Floor of a quadcopter's centre frame, 150 a year, used in light rain. Datum: craft's centre, x sideways, nose at −y, mm.
- Four arms at 45°: clamps above at radii 90 and 136, each with M4 screws ±22.5 across the arm and a central 4 mm dowel protruding 1.
- Upper plate, also 2 mm 7075-T6, 50 above this one: screwed to the same clamps. Its hatch starts just inside the inner clamps and leaves a strip 24 wide at each side.
- Leg sockets below, at (±80,0), each with a 3 mm doubler between: M4 on 24×34.
- M3 posts and units: (±58,−184), (±109,±32), (±62,156), (±44,0), (0,±44), (±10,80), (±24,80), (6.5,110), (27.5,110), (±89.2,±152.8), (±96.2,±145.7).
- Dampers, 5 mm necks: 64×56 about (0,−122), 47×34 about (0,−168).
- 10 mm grommet: (0,−112).
- Tabs 12×3: (±27,162.5).
- 5 kg payload: M4 screws from below, 60 mm square.
- Load per arm: 2.0 kN up at the outer clamp, 1.8 kN down at the inner.
- Air must pass at the tail.
- Canopy's inside: y −201 to 170; x ±125 amidships, ±104 at y ±146, ±73 at y −195, ±89 at y 167.

Every neighbour meets this piece on a flat face, so it is one profile, laser-cut from 2 mm 7075-T6 and anodised. The outer clamp's 2.0 kN goes through two M4 screws. Their heads, or the 6 mm spacers between head and plate at the front arms, each shear a ring of at least π × 6 × 2 = 38 mm², so at most 27 MPa, and they don't pull through.

Bending asks more. At the inner clamp it is 2.0 kN × 46 mm = 92 N·m. Even over the plate's full 223 mm width there, one 2 mm sheet would see about 620 MPa, and 7075-T6 yields near 500 MPa. The thin sheet will therefore do only with the upper plate screwed on. Their middles are 52 mm apart, so the two take the moment as 1.8 kN of pull in this one and push in the other. Here that is about 9 MPa over a width of 100 mm. In the upper plate the push must pass round the hatch, with 1.8 kN × cos 45° = 1.3 kN in each 24 mm strip, or 27 MPa. The strip's middle lies up to 42 mm outside the clamps' push. If the strip alone took that 1.3 kN × 42 mm = 55 N·m, its edge would see about 285 MPa more, which is still below yield. These sums leave out local bending beside the clamps, so the first frame must be proof-loaded to the brief's forces before it flies.

Screw holes have clearance: 4.5 mm for M4 and 3.4 mm for M3. The dowel holes are closer, 4.2 mm, because they set where each arm sits.

A 2 mm sheet is too thin for a good M4 thread. The payload holes are therefore 5.4 mm, reamed for hardened clinch nuts pressed in from above. The payload then pulls the nuts onto the plate, with about 12 N on each.

The tab slots are 12.6 × 3.6 mm, which leaves 0.3 mm a side. Five slots of 36 × 6 mm at the tail pass the air. The outline's corners are rounded to 4 mm.

CAD program (build123d, mm):

```python
"""Lower plate."""

from math import cos, radians, sin
from build123d import *

ARM_Z = 330
ARM_ANGLES = (225, 315, 45, 135)
CLEAR = {2: 2.4, 3: 3.4, 4: 4.5, 5: 5.5}
PLATE_T, PLATE_GAP = 2, 50
FLOOR_Z = ARM_Z - PLATE_GAP / 2
BELLY_Z = FLOOR_Z - PLATE_T
PLATE_SIDE = [(68, -195), (88, -159), (101, -146), (118, -84), (118, 84), (101, 146), (80, 167)]
PLATE_CORNER = 4
CLAMP_RS = (90, 136)
CLAMP_BOLT = 22.5
DOWEL_D = 4
DOWEL_PLAYS = (0.1, 0.2)
STANDOFF_SPOTS = [(58, -184), (109, -32), (109, 32), (62, 156)]
VENT_SPOTS, VENT_SLOT = [(x, 140) for x in (-30, -15, 0, 15, 30)], (36, 6)
DOUBLER_T = 3
PAYLOAD_BOLTS = (60, 60)
CLINCH_SHANK = (5.4, 0.9)
BRACKET_R = 171.1
BRACKET_SIDE = 40
BRACKET_BOLT = 5
GROMMET_HOLE = 10
BELLY_GROMMET = (0, -112)
EDGE = 0.5
TRACK = 372
SPLAY = 21
FOAM_D = 48
SKID_Z, SOCKET_Z = FOAM_D / 2, BELLY_Z - DOUBLER_T
LEG_L = (SOCKET_Z - SKID_Z) / cos(radians(SPLAY))
LEG_X = TRACK / 2 - LEG_L * sin(radians(SPLAY))
SOCKET_BOLTS = (24, 34)
KEY_Y = PLATE_SIDE[-1][1]
HOLDER_W = 66
HOLDER_T = 3
HOLDER_TAB = (12, 3, 9)
HOLDER_TAB_PLAY = 0.6
BOARD_POST_R = 44
BATTERY_PADS = (17, 80)
TERMINAL_BOLT = 7
SENSOR_SPOT = (BATTERY_PADS[0], 110)
SENSOR_BOLT = 10.5
DAMPER_HOLE = 5
FC_Y = -122
FC_DAMPERS = (64, 56)
GIMBAL_Y = -168
GIMBAL_DAMPERS = (47, 34)
CUT = Mode.SUBTRACT


def both_sides(spots):
    return [(side * x, *rest) for x, *rest in spots for side in (1, -1)]


def corners(width, length, y=0):
    return both_sides([(width / 2, y - length / 2), (width / 2, y + length / 2)])


def around(radius, angles):
    return [(radius * cos(radians(a)), radius * sin(radians(a))) for a in angles]


def along_arms(places):
    """Plan positions of (radius, side) on all four arms."""
    return [(r * cos(radians(a)) - s * sin(radians(a)), r * sin(radians(a)) + s * cos(radians(a))) for a in ARM_ANGLES for r, s in places]


def outline(points, plane=Plane.XY, inset=0):
    """A closed polygon on a plane, drawn in by inset."""
    face = Face(Wire.make_polygon([(*p, 0) for p in points]))
    if face.normal_at().Z < 0:
        face = Face(Wire.make_polygon([(*p, 0) for p in reversed(points)]))
    if inset:
        face = Face(face.outer_wire().offset_2d(-inset, Kind.INTERSECTION))
    return plane * face


def symmetric(side):
    return side + [(-x, y) for x, y in reversed(side)]


def rounded(points, radius):
    face = outline(points)
    return face.fillet_2d(radius, face.vertices())


CLAMP_HOLES = along_arms([(r, s) for r in CLAMP_RS for s in (CLAMP_BOLT, -CLAMP_BOLT)])
DOWEL_HOLES = along_arms([(r, 0) for r in CLAMP_RS])
BRACKET_SIDES = [BRACKET_SIDE * s for s in (1, -1, 1, -1)]
BRACKET_PLACES = [Rot(0, 0, a) * Pos(BRACKET_R, s, FLOOR_Z) for a, s in zip(ARM_ANGLES, BRACKET_SIDES)]
BRACKET_HOLES = [tuple((at * Pos(0, s, 0)).position)[:2] for at in BRACKET_PLACES for s in (BRACKET_BOLT, -BRACKET_BOLT)]
SOCKET_HOLES = both_sides([(LEG_X + x, y) for x, y in corners(*SOCKET_BOLTS)])
PAYLOAD_HOLES = corners(*PAYLOAD_BOLTS)
BOARD_HOLES = around(BOARD_POST_R, (0, 90, 180, 270))
SENSOR_HOLES = [(SENSOR_SPOT[0] + s, SENSOR_SPOT[1]) for s in (SENSOR_BOLT, -SENSOR_BOLT)]
TERMINAL_HOLES = both_sides([(BATTERY_PADS[0] + s, BATTERY_PADS[1]) for s in (TERMINAL_BOLT, -TERMINAL_BOLT)])
HOLDER_TABS = both_sides([((HOLDER_W - HOLDER_TAB[0]) / 2, KEY_Y - HOLDER_T - HOLDER_TAB[1] / 2)])


def plate_outline():
    return rounded(symmetric(PLATE_SIDE), PLATE_CORNER)


def lower_plate_blank():
    with BuildPart() as plate:
        with BuildSketch():
            add(plate_outline())
            for spots, d in ((CLAMP_HOLES + SOCKET_HOLES, CLEAR[4]), (both_sides(STANDOFF_SPOTS) + BRACKET_HOLES + BOARD_HOLES + SENSOR_HOLES + TERMINAL_HOLES, CLEAR[3]),
                             (corners(*FC_DAMPERS, FC_Y) + corners(*GIMBAL_DAMPERS, GIMBAL_Y), DAMPER_HOLE), ([BELLY_GROMMET], GROMMET_HOLE), (DOWEL_HOLES, DOWEL_D + DOWEL_PLAYS[1])):
                with Locations(*spots):
                    Circle(d / 2, mode=CUT)
            with Locations(*VENT_SPOTS):
                SlotOverall(*VENT_SLOT, rotation=90, mode=CUT)
            with Locations(*HOLDER_TABS):
                RectangleRounded(HOLDER_TAB[0] + HOLDER_TAB_PLAY, HOLDER_TAB[1] + HOLDER_TAB_PLAY, EDGE, mode=CUT)
        extrude(amount=PLATE_T)
    return plate.part


with BuildPart() as plate:
    add(lower_plate_blank())
    with Locations(*PAYLOAD_HOLES):
        Hole(CLINCH_SHANK[0] / 2)

result = plate.part
```
